- Earthed cover plate round two columns of nine breakers, seen whenever the panel's door is open. Only the breakers' noses may show, and a 12 mm finger must reach nothing live.
- Datum: the centre of the breaker block, and the front plane of two side rails.
- Rails: M5 threads at ±125.5 across and ±101.6 up. These screws also earth the plate.
- Noses: each column runs from 25.4 to 83.6 off centre and is up to 228.4 long. They stand 13.5 in front of the rails. The nose of a single-pole 20 A breaker stops 4 short of one side of its case.
- The breakers' shoulders stand 9 in front of the rails, out to 104 off centre.
- Flat plates on the same rails begin 140 above and below the centre.
- Snap-in fillers close empty spaces. They grip the openings' long edges, 59 apart, and catch 1.85 behind the front face.
- 3,000 a year. A large dedicated tool needs a good reason.

The breakers' shoulders stand 9 in front of the rails, so a flat plate can't lie on them. The middle is therefore raised by 9.5, which clears the shoulders by 0.5 and lets the noses show by 2.5. The edges stay flat on the rails, level with the next plates.

Folded, such a raised field would have four open corners to weld and grind on every plate. Drawn from one 1.5 mm steel blank, it is closed all round. That is the reason for the drawing die. The draw is shallow, its walls lean 35° from upright, and the bends have 3 mm inner radii, so one stroke is enough.

The two windows are pierced after drawing. They are 59 × 229 and leave 0.3 to 0.6 round a full block of noses, and 4.3 at an end where a 20 A nose stops short. Both are far less than a finger. The 1.5 sheet leaves the fillers' catches 0.35 for paint.

The plate is 278.8 long, for a 0.6 seam between plates. Paint is masked off under the four screws, so that they earth it.

CAD program (OpenSCAD, mm):

```openscad
// Breaker plate.

$fn = 96;

SHEET = 1.5;
PITCH = 25.4;
DEAD_W = 262;
EMBOSS_H = 9.5;
EMBOSS_W = 239;
EMBOSS_L = 264;
EMBOSS_R = 13;
EMBOSS_SLOPE = 35;
EMBOSS_BLEND = 3;
BREAKER_PLATE_L = 11 * PITCH;
SEAM = 0.6;
WINDOW_X = 54.5;
WINDOW_W = 59;
WINDOW_L = 229;
PLATE_SCREW_X = 125.5;
PLATE_HOLE = 5.5;
BREAKER_PLATE_SCREW = 4 * PITCH;
SIDES = [1, -1];
eps = 0.1;

// A rounded pad through a stack of [corner radius, z] pairs, lowest first.
// The corner centres lie at +-x, +-y.
module rounded_loft(x, y, profile) {
    steps = $fn / 4;
    corners = [[x, y], [-x, y], [-x, -y], [x, -y]];
    n = 4 * (steps + 1);
    top = len(profile) - 1;
    points = [
        for (p = profile, q = [0:3], s = [0:steps])
            let (a = 90 * (q + s / steps))
            [corners[q][0] + p[0] * cos(a), corners[q][1] + p[0] * sin(a), p[1]]
    ];
    faces = concat(
        [[for (i = [0:n - 1]) i]],
        [[for (i = [n - 1:-1:0]) top * n + i]],
        [for (k = [0:top - 1], i = [0:n - 1], half = [0, 1])
            let (j = (i + 1) % n, low = k * n, high = low + n)
            half == 0 ? [low + i, high + i, high + j]
                      : [low + i, high + j, low + j]]
    );
    polyhedron(points = points, faces = faces, convexity = 4);
}

module plate_holes(ys) {
    for (side = SIDES, y = ys)
        translate([side * PLATE_SCREW_X, y, 0])
            cylinder(d = PLATE_HOLE, h = 400, center = true);
}

// All that lies under the breaker plate's back (lift 0) or under its face (lift SHEET).
module emboss_form(lift) {
    turn = 90 - EMBOSS_SLOPE;
    setback = tan(turn / 2);
    grow = lift * setback;
    foot_r = EMBOSS_R + grow;
    top_r = foot_r - EMBOSS_H * tan(EMBOSS_SLOPE);
    foot_blend = EMBOSS_BLEND + SHEET - lift;
    top_blend = EMBOSS_BLEND + lift;
    steps = 8;

    profile = concat(
        [[foot_r + foot_blend * setback, lift - 1]],
        // concave blend at the foot
        [for (i = [0:steps])
            let (a = turn * i / steps)
            [foot_r + foot_blend * (setback - sin(a)),
             lift + foot_blend * (1 - cos(a))]],
        // convex blend at the top
        [for (i = [steps:-1:0])
            let (a = turn * i / steps)
            [top_r - top_blend * (setback - sin(a)),
             lift + EMBOSS_H - top_blend * (1 - cos(a))]]
    );

    union() {
        translate([-(DEAD_W + 40) / 2, -(BREAKER_PLATE_L + 40) / 2, lift - 20])
            cube([DEAD_W + 40, BREAKER_PLATE_L + 40, 20]);
        rounded_loft((EMBOSS_W - 1.5) / 2 - EMBOSS_R,
                     (EMBOSS_L - 1.5) / 2 - EMBOSS_R, profile);
    }
}

difference() {
    intersection() {
        translate([-DEAD_W / 2, -(BREAKER_PLATE_L - SEAM) / 2, -eps])
            cube([DEAD_W, BREAKER_PLATE_L - SEAM, EMBOSS_H + 2 * SHEET + eps]);
        emboss_form(SHEET);
    }
    emboss_form(0);
    for (side = SIDES)
        translate([side * WINDOW_X, 0, 0])
            cube([WINDOW_W, WINDOW_L, 4 * EMBOSS_H], center = true);
    plate_holes([-BREAKER_PLATE_SCREW, BREAKER_PLATE_SCREW]);
}
```
